A driverless assembly vehicle has sheet covers and an electrical plate that stand off from its welded steel frame. This part bridges the distance.

- It is fixed permanently to a flat frame face, with at least 30 mm of steel around its centre.
- Its free end lies 76 mm from that face and carries either a 4 mm electrical plate or a cover pad 30 mm across with a 9 mm hole.
- An M8 screw enters the free end along the axis and reaches 7 to 12 mm deep. It must come out again for service.
- Load: up to 300 N across the free end, from the cover's weight or a person leaning.
- Dry indoor hall.
- Eight per vehicle, 160 a year.

The part is a spacer with a thread, so I turn it from round S235 bar, which welds readily to the frame. One length of 76 mm serves both the covers and the electrical plate.

The diameter is 25 mm. The end then lies wholly under the 30 mm pad, with 2.5 mm all round, and 8.5 mm of wall remains beside the M8 thread. Welding error has less room than that: the M8 screw has only 0.5 mm all round in the 9 mm hole, so the posts are screwed to a drilled template while they are welded. Strength does not decide it: 300 N × 76 mm on a 25 mm bar gives 15 MPa.

The thread is 17 mm deep, 5 mm more than the longest screw reaches, and the drilled hole goes three pitches deeper so that the tap has room. Both ends have a 1 mm chamfer.

CAD program (CadQuery, mm):

```python
"""Cover post."""

import cadquery as cq

SHEET = 3
PLATE = 20
PITCH = {3: 0.5, 4: 0.7, 5: 0.8, 6: 1, 8: 1.25, 10: 1.5, 12: 1.75, 16: 2, 20: 2.5}
POST_THREAD = 17
TOWER_HALF = 455
RIB_X = 350
BOSS_T = 6
COVER_POST_L = TOWER_HALF - SHEET - BOSS_T - RIB_X - PLATE


def blind_thread(body, m, depth):
    """Tapped hole in the top face, drilled three pitches deeper than its thread."""
    body = body.faces(">Z").workplane(origin=(0, 0, 0)).hole(m, depth)
    return body.faces(">Z").workplane(origin=(0, 0, 0)).hole(m - PITCH[m], depth + 3 * PITCH[m])


post = cq.Workplane("XY").circle(12.5).extrude(COVER_POST_L).faces("<Z or >Z").edges().chamfer(1)

result = blind_thread(post, 8, POST_THREAD)
```
